- Datum: the wheel's middle plane, z toward the car; angles run anticlockwise as seen from the car.
- Job: the car-side half of a left-handed mecanum wheel on a toy. It holds one end of every roller and closes the wheel round its gearbox.
- Eleven rollers, 38.8 long, tread radius 47 from the axle. Pins 2 × 45 cross the middle plane at radius 39, tilted 45°; rising toward the car they lean clockwise.
- Outer half: a barrel of 27 to 28.8 radius ending at z = 0. Four posts with screw holes end at z = 14.2, radius 23.9, at 17°, 115°, 213° and 312°. A key at 164° is 6 wide and 6 long, tapering 8° a side. A fin on each post reaches 7 into this half's barrel, 0.1 clear of its bore, and centres it.
- Gearbox: 40.3 across where it passes through. Its screw heads start at z = 19.3, out to radius 24.8.
- Hard knocks must not bend the axle.
- 9 N on one roller, more on landing. 200,000 a year.

This half must trap the pins, lock to the outer half and still let a gearbox through its middle. It is ABS from a straight-pull mould.

The rim is a folded star of 44.3 mm radius with eleven open seats, each a 2.08 mm bore behind a 1.84 mm throat. The pins snap in as the halves close. The throats are undercuts in a straight pull: each seat must spread 0.12 mm a side to leave its core, against 0.08 mm for a pin. The first mouldings must show that the lips come off whole. A barrel of the same radii as the outer half's meets it at the middle plane, with a notch for the key.

A flat ring 1.8 mm thick lies on the four posts, from z = 14.2 to 16, with 2.6 mm holes for the screws. Their heads end at 17.9, which leaves 1.4 mm to the gearbox's own screws.

The same ring protects the axle. Its bore is 41.9 mm, 0.8 mm clear of the gearbox all round. In normal running nothing touches, but in a hard knock the ring rests on the gearbox before the axle has to take it all. Four small notches in the mouth stand beside the screws.

The model, in FreeCAD:

```python
"""Inner plate left."""

import math

import FreeCAD as App
import Part
from FreeCAD import Vector

DRAFT = 1
LONG_DRAFT = 0.6  # on deep bosses, bores and barrels
CLEAR_D = 2.6
WHEEL_R = 47
ROLLERS = 11
ROLLER_PITCH = 360 / ROLLERS
ROLLER_ANGLE = 45
ROLLER_D = 16
TREAD_L = 36
ROLLER_R = WHEEL_R - ROLLER_D / 2
ROLLER_CAP_T = 1.4
ROLLER_PIN_L = 45
ROLLER_PLAY = 0.25  # at each end
SEAT_W = 4.6
SEAT_BORE, SEAT_THROAT, SEAT_MOUTH, PIN_END_PLAY = 2.08, 1.84, 3.4, 0.3  # a pin clicks into its seats and has room at each end
WHEEL_HALF = 21.5
PLATE_R, PLATE_T = 44.3, 2
NOTCH_R, NOTCH_AT, NOTCH_HALF = 29.2, 32, 10.7  # a fold starts at this radius, so many degrees past its roller, and is twice this wide at the rim
VALLEY_R, VALLEY_Z, VALLEY_T = 41.4, 14, 2.6
BARREL_OUT = 28.8
BARREL_IN = 27
EAR_Z = 14.2
PILOT_PLAY = 0.1
WHEEL_KEY_AT, WHEEL_KEY_W, WHEEL_KEY_L, WHEEL_KEY_TAPER = 164, 6, 6, 8  # a key in the barrel's seam clocks it
WHEEL_SCREW_R = 23.9
EAR_T = 1.8
GUARD_R = 20.95
WHEEL_SCREW_AT = [17 + lobe * ROLLER_PITCH for lobe in (0, 3, 6, 9)]  # uneven, so that the plates go together one way only
SCREW_NOTCH_R, SCREW_NOTCH_D, SCREW_NOTCH_Z = 27.2, 3.8, 17  # in the inner plate's mouth, beside each screw

ORIGIN = Vector(0, 0, 0)
X_DIR, Y_DIR, Z_DIR = Vector(1, 0, 0), Vector(0, 1, 0), Vector(0, 0, 1)


def sin(angle):
    return math.sin(math.radians(angle))


def cos(angle):
    return math.cos(math.radians(angle))


def tan(angle):
    return math.tan(math.radians(angle))


def polar(r, angle, z):
    return Vector(r * cos(angle), r * sin(angle), z)


def mirrored(half):
    """A whole outline from its half at +x."""
    return [*half, *((-x, y) for x, y in reversed(half) if x)]


def flat(points):
    points = [Vector(p) for p in points]
    return Part.Face(Part.makePolygon([*points, points[0]]))


def turned(*profile):
    """A solid of revolution about z, from (radius, z) corners; its seam is at -x."""
    return flat([(-r, 0, z) for r, z in profile]).revolve(ORIGIN, Z_DIR, 360)


def peg(d, root, tip, draft=DRAFT):
    """A round boss or core pin along z, d across at its root and drafted toward its tip."""
    return turned((0, root), (d / 2, root), (d / 2 - abs(tip - root) * tan(draft), tip), (0, tip))


def faceted(polygons):
    """A solid bounded by flat polygons."""
    return Part.makeSolid(Part.makeShell([flat(p) for p in polygons]))


def at_angles(shape, r, angles):
    """Copies of a shape, moved out to r and turned about z."""
    return [shape.translated(Vector(r, 0, 0)).rotated(ORIGIN, Z_DIR, at) for at in angles]


ROLLER_PLANE = App.Placement(Vector(ROLLER_R, 0, 0), App.Rotation(X_DIR, ROLLER_ANGLE - 90))  # of a right-handed wheel


def along_pin(bow, corners, start, length):
    """A prism along the roller's pin; its outline is an arc through three points, closed by way of the corners."""
    bow = [Vector(x, y, start) for x, y in bow]
    corners = [Vector(x, y, start) for x, y in corners]
    arc = Part.Arc(*bow).toShape()
    sides = Part.makePolygon([bow[2], *corners, bow[0]])
    prism = Part.Face(Part.Wire([arc, *sides.Edges])).extrude(Vector(0, 0, length))
    return prism.transformed(ROLLER_PLANE.toMatrix())


def folds(drop, valley_drop, reach=1.0):
    """The rim's folded face, lowered by drop: its polygons and its outer edge."""
    inner, outer, faces = [], [], []
    for k in range(ROLLERS):
        at = NOTCH_AT + k * ROLLER_PITCH
        apex = polar(NOTCH_R, at, WHEEL_HALF - drop)
        rim = [polar(PLATE_R, at - NOTCH_HALF, WHEEL_HALF - drop), polar(VALLEY_R, at, VALLEY_Z - valley_drop), polar(PLATE_R, at + NOTCH_HALF, WHEEL_HALF - drop)]
        inner.append(apex)
        outer += [apex + (p - apex) * reach for p in rim]
    for k, apex in enumerate(inner):
        faces += [[apex, outer[3 * k], outer[3 * k + 1]], [apex, outer[3 * k + 1], outer[3 * k + 2]]]
    faces.append([p for k, apex in enumerate(inner) for p in (outer[3 * k], apex, outer[3 * k + 2])])
    return faces, outer


def under_folds(drop, floor, reach=1.5):
    """All that lies under the rim's outer face."""
    faces, rim = folds(drop, drop, reach)
    low = [Vector(p.x, p.y, floor) for p in rim]
    return faceted([*faces, low, *([rim[k - 1], rim[k], low[k], low[k - 1]] for k in range(len(rim)))])


def lobed_rim():
    """The folded star that both plates share, with a seat for each roller pin: a flared mouth, a throat and a round bore."""
    top, high = folds(0, 0)
    bottom, low = folds(PLATE_T, VALLEY_T)
    start, half, pin = TREAD_L / 2 + ROLLER_CAP_T + ROLLER_PLAY, SEAT_W / 2, SEAT_BORE / 2
    seat = along_pin([(-half, 0), (0, half), (half, 0)], [(half + 0.25, -12), (-half - 0.25, -12)], start, 7)
    seat = seat.common(under_folds(0, 0))

    end, throat, mouth = ROLLER_PIN_L / 2 + PIN_END_PLAY, SEAT_THROAT / 2, SEAT_MOUTH / 2
    lip = math.sqrt(pin**2 - throat**2)
    pocket = along_pin(
        [(-throat, lip), (0, -pin), (throat, lip)],
        [(mouth, half + 0.2), (mouth + 0.05, 4), (-mouth - 0.05, 4), (-mouth, half + 0.2)],
        end,
        start - end - 1,
    )
    pocket_end = (end + pin - 0.2) * cos(ROLLER_ANGLE)
    pocket = pocket.common(Part.makeBox(20, 20, 40, Vector(ROLLER_R - 10, pocket_end - 20, -10)))

    rollers = [k * ROLLER_PITCH for k in range(ROLLERS)]
    rim = faceted([*top, *bottom, *([high[k - 1], high[k], low[k], low[k - 1]] for k in range(len(high)))])
    rim = rim.multiFuse(at_angles(seat, 0, rollers)).removeSplitter()
    return rim.cut(at_angles(pocket, 0, rollers)).removeSplitter()


def wheel_key(play=0.0):
    """The tapered tongue on the barrel's seam, as a block along x; or with play its notch."""
    root, tip = WHEEL_KEY_W / 2 + play, WHEEL_KEY_W / 2 + play - WHEEL_KEY_L * tan(WHEEL_KEY_TAPER)
    outline = mirrored([(root, 0), (tip, -WHEEL_KEY_L - 3 * play)])
    return flat([(BARREL_IN - 1, y, z) for y, z in outline]).extrude(Vector(BARREL_OUT - BARREL_IN + 2, 0, 0))


def make_inner_plate_right():
    """The right-handed twin, drawn with its mouth up, toward the car; the left-handed plate is its mirror image."""
    lean = WHEEL_HALF * tan(LONG_DRAFT)
    screws = [-at for at in WHEEL_SCREW_AT]
    plate = lobed_rim().cut(peg(2 * BARREL_IN + 1.2, WHEEL_HALF + 1, EAR_Z, 0))
    barrel = turned((BARREL_IN + 0.6, WHEEL_HALF), (BARREL_IN + 0.1, WHEEL_HALF - 0.5), (BARREL_IN, EAR_Z), (BARREL_IN + lean, 0), (BARREL_OUT - lean, 0), (BARREL_OUT, WHEEL_HALF - 1))  # half the barrel
    barrel = barrel.rotated(ORIGIN, Z_DIR, 180 + screws[0])  # the surface seam falls in a screw notch
    plate = plate.fuse(barrel).removeSplitter()
    guard = turned((GUARD_R, EAR_Z), (BARREL_IN + 0.7, EAR_Z), (BARREL_IN + 0.7, EAR_Z + EAR_T), (GUARD_R + 0.1, EAR_Z + EAR_T))  # in a knock this ring rests on the gear case and spares the axle
    plate = plate.fuse(guard).removeSplitter()
    plate = plate.cut(at_angles(peg(CLEAR_D, EAR_Z + EAR_T, EAR_Z, 0), WHEEL_SCREW_R, screws))

    bore = peg(2 * BARREL_IN + 1.8, WHEEL_HALF, 0, 0)
    bosses = at_angles(peg(SCREW_NOTCH_D + 2.4, WHEEL_HALF - 1, SCREW_NOTCH_Z - 1.2), SCREW_NOTCH_R, screws)
    plate = plate.multiFuse([boss.cut(bore) for boss in bosses]).removeSplitter()
    plate = plate.cut(at_angles(peg(SCREW_NOTCH_D, WHEEL_HALF + 0.5, SCREW_NOTCH_Z), SCREW_NOTCH_R, screws))

    key = wheel_key(PILOT_PLAY / 2).rotated(ORIGIN, Z_DIR, WHEEL_KEY_AT).rotated(ORIGIN, X_DIR, 180)
    return plate.cut(key).removeSplitter()


piece = make_inner_plate_right()

result = piece.mirror(ORIGIN, Y_DIR)
Part.show(result)
```
